- Holds a gear motor inside a floor robot's mop roller, from one end only.
- Datum: inner face of the carriage's end wall, and the roller's axis.
- Wall: two 2.2 screws come through it, 20.5 mm from the axis, at 25° above horizontal on each side.
- Motor: 28 mm across, 65 mm long; face 77 mm from the wall, with a 16 mm boss and M3 threads on a 22 mm circle.
- Roller: 35 mm bore, its open end 6.4 mm from the wall; it slides over this part and turns at 200 rpm.
- A rubber plug, 30.5 mm across, closes the space behind the motor, 5.4 to 8.9 mm from the wall. Two leads leave upward behind it.
- Load: 0.6 N m peak; about 9.5 N upward from the floor, 91 mm from the wall. Water all round.
- 200,000 a year.

Everything must pass between a 28 mm motor and a 35 mm bore, so the holder is a thin tube, closed by a 2.5 mm plate at the motor's face. Two M3 screws and a 16.1 mm hole fix and centre the motor. Left dry, this joint lets water creep in round the boss and the screws, and past the motor's face to its can, since the plug closes only the rear. So a 1 mm bead of polyurethane sealant goes round the rim of the motor's face, outside the screws, before the motor is screwed in; the screw holes leave 14 - 12.65 = 1.35 mm for it. It must not be silicone, whose vapour, shut in with the motor, would foul its brushes and commutator. For the same reason the plug's designer is asked for EPDM instead of silicone rubber, in the same size. The sealant bonds the motor in, so motor and holder are replaced together.

Draft sets the diameters. The tube is 34 mm outside and 30 mm inside at the wall; the bore narrows to 28.4 mm at the motor's face, which still lets the motor in. At the roller's open end about 0.6 mm remains all round.

The floor's push makes 9.5 × 91 = 865 N mm at the foot. The tube hardly notices: 865 / 1,520 = 0.6 MPa, and somewhat more beside the leads' slot. The screws do, since they sit only some 8 mm below the foot's upper edge, on which it tilts. That puts roughly 55 N on each, so they grip in solid lugs 5.7 mm long.

Glass-filled PBT is stiff and takes up little water. A slot 8 mm wide at the top of the foot lets out the leads.

The part in CadQuery (millimetres):

```python
"""Mop motor holder. The gear motor lies in it, and the roller slides over it.
z runs along the roller's axis toward the wall, which the foot meets at z = 58.9; y points up."""

import math
import cadquery as cq

DRAFT = 0.6
THIN = 2  # the carriage's end wall
CLEAR = 3.3
PILOT_S = 1.75
MOP_END = 52.5
CAR_IN = 61.2
HOLDER_FACE, HOLDER_LUGS, HOLDER_D = -18, (25, 155), 34  # the motor's face is sealed to the plate with polyurethane, outside the screws
HOLDER_RIBS = (-5.5, 4.5)
SEAL_X = 50
SEAL_T = 3.5
LEAD_GAP = 5


def polar(radius, degrees, about=(0, 0)):
    return about[0] + radius * math.cos(math.radians(degrees)), about[1] + radius * math.sin(math.radians(degrees))


def lug(reach, degrees, z0, z1):
    """A screw lug, stretched from a circle round the screw to a smaller one nearer the axis."""
    outer, inner = (reach, 0), (reach * 0.75, 0)
    r_outer, r_inner = 2.5, 1.8
    normal = math.degrees(math.acos((r_inner - r_outer) / (reach * 0.25)))
    return (
        cq.Workplane("XY", origin=(0, 0, z0))
        .moveTo(*polar(r_outer, -normal, outer))
        .threePointArc(polar(r_outer, 0, outer), polar(r_outer, normal, outer))
        .lineTo(*polar(r_inner, normal, inner))
        .threePointArc(polar(r_inner, 180, inner), polar(r_inner, -normal, inner))
        .close()
        .extrude(z1 - z0, taper=DRAFT)
        .rotate((0, 0, 0), (0, 0, 1), degrees)
    )


HOLDER_SCREWS = [polar(20.5, a) for a in HOLDER_LUGS]

foot = CAR_IN - THIN - 0.3
foot_plane = cq.Workplane("XY", origin=(0, 0, foot))
face_plane = cq.Workplane("XY", origin=(0, 0, HOLDER_FACE))

# the barrel, with ribs and lugs at its foot
holder = foot_plane.circle(HOLDER_D / 2).extrude(HOLDER_FACE - 2.5 - foot, taper=DRAFT)
rib_low, rib_high = -HOLDER_D / 2 - 0.6, -10
for x in HOLDER_RIBS:
    rib = (
        foot_plane.center(x, (rib_low + rib_high) / 2)
        .rect(1.4, rib_high - rib_low)
        .extrude(MOP_END + 0.7 - foot, taper=DRAFT)
    )
    holder = holder.union(rib)
for a in HOLDER_LUGS:
    holder = holder.union(lug(20.5, a, foot, MOP_END + 0.7))

# the motor's bore, its openings in the end plate, the pilot holes and the gap for the leads
holder = (
    holder.copyWorkplane(foot_plane)
    .circle(30 / 2)
    .cutBlind(HOLDER_FACE - foot, taper=DRAFT)
    .copyWorkplane(face_plane)
    .circle(16.1 / 2)
    .cutBlind(-3)
    .copyWorkplane(face_plane)
    .pushPoints([polar(11, a) for a in (45, 225)])
    .circle(CLEAR / 2)
    .cutBlind(-3)
    .copyWorkplane(foot_plane)
    .pushPoints(HOLDER_SCREWS)
    .circle(PILOT_S / 2)
    .cutBlind(MOP_END - foot)
    .copyWorkplane(foot_plane)
    .center(0, 15)
    .rect(LEAD_GAP + 3, 10)
    .cutBlind(SEAL_X + SEAL_T + 0.5 - foot, taper=DRAFT)
)

result = holder
```
